Inner half of a swinging gearbox arm that drives a robot vacuum's wheel; 100,000 a year. Datum: centre of the motor's front face, z outboard, x toward the wheel.

- Motor: 24.4 mm across, 34 long, inboard. Boss 6.4 mm; M3 holes at (0, ±8.5).
- Body: the arm swings about the motor's axis in a 29.5 mm bore, through a wall from z −20.5 to −22.5.
- Gear case: its rim meets us at z 2. Outline: radius 13.8 about the motor, 17 about x 41.5 and 59.5. Three 2.2 mm screws at (13.5, ±11.8) and (77, 0).
- Gear pins: 2 mm, at x 10.5, 24.3, 41.5, starting at z 0.9; up to 40 N on an end.
- Axle: 5 mm, at x 59.5, in two bushes 5 × 8 × 4 between z −10 and 2.5. Wheel load 32 N at z −9.5. The wheel's hollow side faces us, 55 mm wide.

Keep hair off the bushes.

One piece should hold motor, pins and axle, because the gears depend on their distances. Glass-filled nylon, injection moulded, keeps those centres stiff. The plate is 2 mm thick, which fills the space between motor and gear case.

A sleeve round the motor serves as the arm's journal: 29 mm outside in the 29.5 mm bore, and 23 mm long, so it reaches through the wall. Three ribs on it end 0.25 mm from the wall and take side thrust.

The bushes sit in a 12.4 mm collar that stands 10 mm off the plate, inside the hollow wheel. That puts the inner bush's middle at z −8, only 1.5 mm from the wheel's load, and makes hair turn a corner to get in.

Small pads deepen the pin holes to 1.5 mm. The worst pin end then presses with 40 / (2 × 1.5) = 13 MPa, which this nylon bears easily.

CAD program (OpenSCAD, mm):

```openscad
/* Arm plate. */

$fn = 96;
eps = 0.01;

EDGE = 0.3;  // lead-in of bores
WALL = 2;
DRAFT = 0.6;
PLAY = 0.25;  // between mouldings that move on each other
SMALL_BOSS_D = 4.8;
SMALL_PASS_D = 2.5;
PRESS = 0.09;
WHEEL_STAGES = [[0.5, 12, 30], [0.6, 12, 34], [0.7, 12, 37], [0.8, 12, 33]];  // module, pinion, wheel: 60 to 1
function gear_x(k) = k < 0 ? 0 : gear_x(k - 1) + WHEEL_STAGES[k][0] * (WHEEL_STAGES[k][1] + WHEEL_STAGES[k][2]) / 2;
GEAR_X = [for (k = [0:3]) gear_x(k)];  // from the motor's axis
GEAR_PIN_D = 2;
GEAR_PIN_Z = 0.9;
ARM_L = GEAR_X[3];
ARM_X = 124.5;
ARM_NOSE_R = 13.8;
ARM_R = 17;
SLEEVE_R = 14.5;
SLEEVE_L = 23;
ARM_SCREWS = [[13.5, 11.8], [13.5, -11.8], [ARM_L + 17.5, 0]];
WHEEL_MOTOR_SCREWS = [[0, 8.5], [0, -8.5]];
BUSH_D = 8;
BUSH_L = 4;
BUSH_Z = [-10, -1.5];
WELL = [104, 141.4, -75.3, 37.5];
RIB_W = 2.8;

pins = [for (k = [0:2]) [GEAR_X[k], 0]];
axle = [ARM_L, 0];

module disc(d, centres = [[0, 0]]) {
    for (c = centres) translate(c) circle(d = d);
}

// The sketch extruded from z = a up to z = b
module prism(a, b) {
    translate([0, 0, a]) linear_extrude(b - a) children();
}

// Chamfers a bore of diameter d that runs from mouth toward way (1 or -1).
module lead_in(d, mouth, way) {
    translate([0, 0, mouth])
        mirror([0, 0, way < 0 ? 1 : 0])
            translate([0, 0, -eps])
                cylinder(h = 1.5 * EDGE + eps, r1 = d / 2 + EDGE + eps, r2 = d / 2 - 0.5 * EDGE);
}

module arm_outline() {
    hull() {
        circle(ARM_NOSE_R);
        for (y = [-0.01, 0.01]) translate([GEAR_X[2], y]) circle(ARM_R);
        translate(axle) circle(ARM_R);
    }
}

module arm_rim() {
    arm_outline();
    disc(SMALL_BOSS_D + 1, ARM_SCREWS);
}

module sleeve() {
    translate([0, 0, -SLEEVE_L])
        cylinder(h = SLEEVE_L + WALL, r1 = SLEEVE_R, r2 = SLEEVE_R + (SLEEVE_L + WALL) * tan(DRAFT));
}

module sleeve_bore() {
    translate([0, 0, -SLEEVE_L - eps])
        cylinder(h = SLEEVE_L + eps, r1 = 24.7 / 2 + (SLEEVE_L + eps) * tan(DRAFT), r2 = 24.7 / 2);
}

module thrust_ribs() {
    length = WALL - (WELL[0] + PLAY - ARM_X);
    for (a = [0, 120, 240])
        rotate([0, 0, a])
            translate([SLEEVE_R - 1 + RIB_W / 2, 0, WALL])
                mirror([0, 0, 1])
                    linear_extrude(length, scale = 1 - 2 * length * tan(DRAFT) / RIB_W)
                        square(RIB_W, center = true);
}

module collar() {
    r = (BUSH_D + 4.4) / 2;
    translate([ARM_L, 0, BUSH_Z[0]])
        cylinder(h = -BUSH_Z[0], r1 = r + BUSH_Z[0] * tan(DRAFT), r2 = r);
}

module axle_bore() {
    translate(axle) {
        prism(BUSH_Z[0] - eps, WALL + eps) disc(BUSH_D - 1.5);
        for (z = BUSH_Z) prism(z, z + BUSH_L) disc(BUSH_D - PRESS);
        lead_in(BUSH_D, BUSH_Z[0], 1);
        lead_in(BUSH_D, WALL, -1);
    }
}

difference() {
    union() {
        prism(0, WALL) arm_rim();
        difference() {
            union() {
                sleeve();
                thrust_ribs();  // against the well's inner wall
            }
            sleeve_bore();
        }
        // The axle's collar reaches into the wheel and keeps hair off the bushes
        collar();
        prism(WALL - eps, WALL + 0.4) disc(4.4, pins);
    }
    prism(-eps, WALL + eps) {
        disc(6.6);
        disc(3.2, WHEEL_MOTOR_SCREWS);
    }
    axle_bore();
    prism(GEAR_PIN_Z, WALL + 0.4 + eps) disc(GEAR_PIN_D - 0.02, pins);
    prism(-eps, WALL + eps) disc(SMALL_PASS_D, ARM_SCREWS);
}
```
